Each of a prosthetic hand's two metal fingers ends in a bar that must not cut the soft skin pulled over it. Give it a cushion that backs the skin while the hand pinches.

Start from the middle of the finger's shoulder, along the bar. The bar is 4.4 mm wide, 5 mm thick and 11.5 mm long, with 1.6 mm corner radii at its end. Its 45° shoulders widen it to 7.8 mm, from 0.7 mm in front of the datum to 1 mm behind. The skin's finger is about 14 mm across inside at the shoulder, tapers, and ends some 20 mm out.

The thumb's cushion, 12.5 mm across, meets this one with its axis 10 mm to the side; the two must overlap. One finger may take the full 95 N. The cushion must not come off when the skin is changed. Quantity: 1,600 a year.

Rubber spreads the pinch and gives a little where the bar would cut. I choose NBR, compression moulded: the shape is simple, and so is the tool.

The pad is a bullet, 10.5 mm across and 15.5 mm long. That diameter overlaps the thumb's cushion by 5.25 + 6.25 - 10 = 1.5 mm. The elliptical nose follows the tapering skin, and the back edge is rounded so that the skin slides over it.

The pocket follows the bar with 0.1 mm extra across its width and thickness, for glue. Its mouth widens at 45° to sit on the shoulders, but the push along the finger goes mostly into the bar's end: that has 4.4 x 5 = 22 mm², and the shoulders within the pad only 2 x 0.7 x 5 = 7 mm². Glue over the 11.5 mm length holds the pad when the skin is pulled off.

At the tip 3.9 mm of rubber covers the bar's end, where the pinch presses. Beside the bar's corners the wall is about 1.7 mm; at the mouth, where the back edge is rounded, it runs out to nothing there.

The model, in build123d:

```python
"""Finger pad."""

import math
from build123d import *

FINGER_T = 5
TANG_STEP = 1.7
TANG_R = 1.6
FINGER_TANG = ((-16.5, 159.5), 176, 7.8, 11.5)  # middle of the shoulder, heading, width at the shoulder, length
FINGER_PAD = (10.5, 15.5)


def polar(radius, degrees, centre=(0, 0)):
    return (centre[0] + radius * math.cos(math.radians(degrees)), centre[1] + radius * math.sin(math.radians(degrees)))


def about(point, origin):
    """A place in the side view, measured from a piece's own origin."""
    return (point[0] - origin[0], point[1] - origin[1], *point[2:])


def bearing_of(point, origin):
    return math.degrees(math.atan2(point[1] - origin[1], point[0] - origin[0]))


def belt(circles, origin=(0, 0)):
    """The face inside a belt laid counter-clockwise round circles (x, y, radius); it passes behind those of negative radius."""
    circles = [about(c, origin) for c in circles]
    ways = [bearing_of(b, a) - math.degrees(math.asin(max(-1, min(1, (b[2] - a[2]) / math.dist(a[:2], b[:2]))))) for a, b in zip(circles, circles[1:] + circles[:1])]
    edges = []
    for k, (c, after) in enumerate(zip(circles, circles[1:] + circles[:1])):
        sweep = (ways[k] - ways[k - 1]) % 360 if c[2] > 0 else -((ways[k - 1] - ways[k]) % 360)
        if c[2]:
            edges.append(Edge.make_three_point_arc(*(polar(c[2], ways[k - 1] + sweep * f - 90, c) for f in (0, 0.5, 1))))
        edges.append(Edge.make_line(polar(c[2], ways[k] - 90, c), polar(after[2], ways[k] - 90, after)))
    return Face(Wire(edges))


def rounded(corners, origin=(0, 0)):
    """The face inside a polygon whose corners (x, y, radius) run counter-clockwise."""
    circles = []
    for before, corner, after in zip(corners[-1:] + corners, corners, corners[1:] + corners[:1]):
        turn = (bearing_of(after, corner) - bearing_of(corner, before) + 180) % 360 - 180
        radius = math.copysign(corner[2], turn)
        circles.append((*polar(radius / math.cos(math.radians(turn / 2)), bearing_of(corner, before) + turn / 2 + 90, corner), radius))
    return belt(circles, origin)


def tang(middle, heading, width, length):
    """The corners of a digit's tip, which goes into its pad."""
    right = [(-1, -width / 2, 0), (TANG_STEP - 1, TANG_STEP - width / 2, TANG_R), (length, TANG_STEP - width / 2, TANG_R)]
    return [(*polar(across, heading + 90, polar(along, heading, middle)), r) for along, across, r in right + [(a, -b, r) for a, b, r in right[::-1]]]


def pad_body(diameter, length):
    """A bullet along z, with its back on z = 0."""
    r, heel, waist = diameter / 2, diameter / 6, length - 0.65 * diameter
    with BuildPart() as part:
        with BuildSketch(Plane.XZ):
            with BuildLine():
                Line((0, 0), (r - heel, 0))
                RadiusArc((r - heel, 0), (r, heel), -heel)
                Line((r, heel), (r, waist))
                EllipticalCenterArc((0, waist), r, length - waist, start_angle=0, arc_size=90)
                Line((0, length), (0, 0))
            make_face()
        revolve(axis=Axis.Z)
    return part.part


def pad_pocket(width, length, thickness):
    """Room for a tang, with its glue line."""
    with BuildPart() as part:
        with BuildSketch(Plane.XZ):
            add(rounded([(*polar(3, 270), 0), *tang((0, 0), 90, width + 0.1, length + 0.05)]))
        extrude(amount=thickness / 2 + 0.05, both=True)
    return part.part


with BuildPart() as part:
    add(pad_body(*FINGER_PAD))
    add(pad_pocket(*FINGER_TANG[2:], FINGER_T), mode=Mode.SUBTRACT)

result = part.part
```
